Between a small servo and a ball screw's bearings there must be a rigid, closed link that keeps both in line. 200 a year, indoors, on a moving column.

Datum: the motor plate's face z = 0, and the screw's axis.

- Motor plate: 52 × 54 mm, with a 30 mm bore open for at least 3 mm. The servo's four M4 screws come through it on a 46 circle, reaching 11 mm past it.
- Bearing block: its face is at z = 50. It has a bore 22 across, in which the bearing's outer ring, with its shim, lies 2 mm deep and must be clamped. M3 threads at (±8, ±17).
- Coupling: 20 across, from z = 0.5 to 28.5. It allows 0.15 mm of offset. Its clamp screw on the ball screw's side is at z = 23.7, 6.5 mm beside the axis, and is tightened last, with a 2 mm key.
- Lock nut: 16 across, from z = 47.
- Motor torque: 0.95 N m at peak.

Alignment comes first, since the coupling takes only 0.15 mm. Each end gets a round spigot: 29.96 mm across and 3 high for the motor plate, 21.96 and 2 high for the bearing block. With 0.04 mm of play in each, the screws don't have to locate anything. The second spigot also presses on the bearing's outer ring.

I mill it from a solid 6061-T6 block in three set-ups and anodise it black. The bore is 23 mm for the coupling and narrows to 18 near the end, which clears the lock nut and leaves a ring to press on the bearing.

The M3 screws to the bearing block go in from the motor's end. Their heads are sunk 42 mm deep, so short screws do, with 8 mm of metal under them. The motor plate then covers them.

A 5 mm hole in one side, 5.5 mm off the axis at z = 24, lets the 2 mm key reach the last clamp screw, 1 mm off the hole's middle.

The model, in FreeCAD:

```python
"""Z coupling housing."""

import math
import FreeCAD as App
import Part
from FreeCAD import Vector

UP = Vector(0, 0, 1)
DOWN = Vector(0, 0, -1)
RIGHT = Vector(0, -1, 0)
BOTH = (-1, 1)
PITCH = {4: 0.7}  # ISO metric coarse
CLEARANCE = {3: 3.4}
COUNTERBORE = {3: 6}
DRILL_POINT = 118
LEAD_IN = 0.5  # chamfer at the mouth of each seat
BEARING = {"708": (8, 22, 7)}


class Z_SERVO:
    circle = 46
    bolt = 4
    spigot = (30, 2.5)


class Z_COUPLING:
    length = 28


class Z:
    servo = Z_SERVO
    housing = (52, 54, 50)
    corner = 5
    key_hole = (5, 5.5)
    housing_bolt = (3, 16, 8)
    housing_bolts = (8, 17)
    housing_bores = (23, 18)
    spigot = 2
    fixed = "708"
    coupling = Z_COUPLING


HOUSING_SPIGOT, SPIGOT_PLAY = 3, 0.04  # two spigots and the servo's own leave it 0.1 off the screw at most; its coupling takes 0.15
HUB_SHARE = 0.34


def clear(screw, into, mouths, thick, grip):
    """Clearance holes, counterbored until so much is left."""
    return [Part.makeCylinder(COUNTERBORE[screw] / 2, thick - grip, mouth, into).fuse(
                Part.makeCylinder(CLEARANCE[screw] / 2, thick, mouth, into))
            for mouth in mouths]


def tapped(screw, into, mouths, depth):
    core = screw / 2 - PITCH[screw] / 2
    drilled = depth + 3 * PITCH[screw]
    point = core / math.tan(math.radians(DRILL_POINT / 2))
    shapes = []
    for mouth in mouths:
        thread = Part.makeCylinder(screw / 2, depth, mouth, into)
        pilot = Part.makeCylinder(core, drilled, mouth, into)
        tip = Part.makeCone(core, 0, point, mouth + into * drilled, into)
        shapes.append(thread.fuse([pilot, tip]).removeSplitter())
    return shapes


def drill(part, table):
    """Cuts each set of holes in the table from the part."""
    for shapes in table.values():
        for shape in shapes:
            part = part.cut(shape)
    return part


def round_pocket(d, into, mouth, depth):
    return [Part.makeCylinder(d / 2, depth, mouth, into)]


def corners(x, y, z=0):
    return [Vector(a * x, b * y, z) for a in BOTH for b in BOTH]


def bolt_square(servo):
    half = servo.circle / 2 * math.cos(math.radians(45))
    return corners(half, half)


def housing_holes(m):
    """The housing's face toward the servo is at z = 0. The hole for the coupling's key opens on a side that nothing covers."""
    (size, _, grip), (wide, narrow), length = m.housing_bolt, m.housing_bores, m.housing[2]
    (key, aside), hub = m.key_hole, 0.5 + (1 - HUB_SHARE / 2) * m.coupling.length
    wall = m.housing[1] / 2 - math.sqrt(wide ** 2 / 4 - (aside + key / 2) ** 2)
    return {"coupling": round_pocket(wide, UP, Vector(0, 0, -HOUSING_SPIGOT), length),
            "lock nut": round_pocket(narrow, DOWN, Vector(0, 0, length + m.spigot), m.spigot + HOUSING_SPIGOT),
            "block": clear(size, UP, corners(*m.housing_bolts, -HOUSING_SPIGOT), length + HOUSING_SPIGOT, grip),
            "servo": tapped(m.servo.bolt, UP, bolt_square(m.servo), 12.5),
            "key": round_pocket(key, RIGHT, Vector(aside, m.housing[1] / 2, round(hub)), math.ceil(wall))}


m = Z
holes = housing_holes(m)
width, depth, length = m.housing

housing = Part.makeBox(width, depth, length, Vector(-width / 2, -depth / 2, 0))
housing = housing.makeFillet(m.corner, [e for e in housing.Edges if abs(e.CenterOfMass.z - length / 2) < 0.01])
# centres the motor plate
motor_spigot = Part.makeCylinder((m.servo.spigot[0] - SPIGOT_PLAY) / 2, HOUSING_SPIGOT, Vector(0, 0, -HOUSING_SPIGOT))
# centres the housing, and clamps the bearings' outer rings
bearing_spigot = Part.makeCylinder((BEARING[m.fixed][1] - SPIGOT_PLAY) / 2, m.spigot, Vector(0, 0, length))
housing = housing.fuse([motor_spigot, bearing_spigot]).removeSplitter()
ends = [e for e in housing.Edges
        if abs(e.CenterOfMass.z + HOUSING_SPIGOT) < 0.01 or abs(e.CenterOfMass.z - length - m.spigot) < 0.01]
housing = housing.makeChamfer(LEAD_IN, ends)
housing = drill(housing, holes)

result = housing
Part.show(result)
```
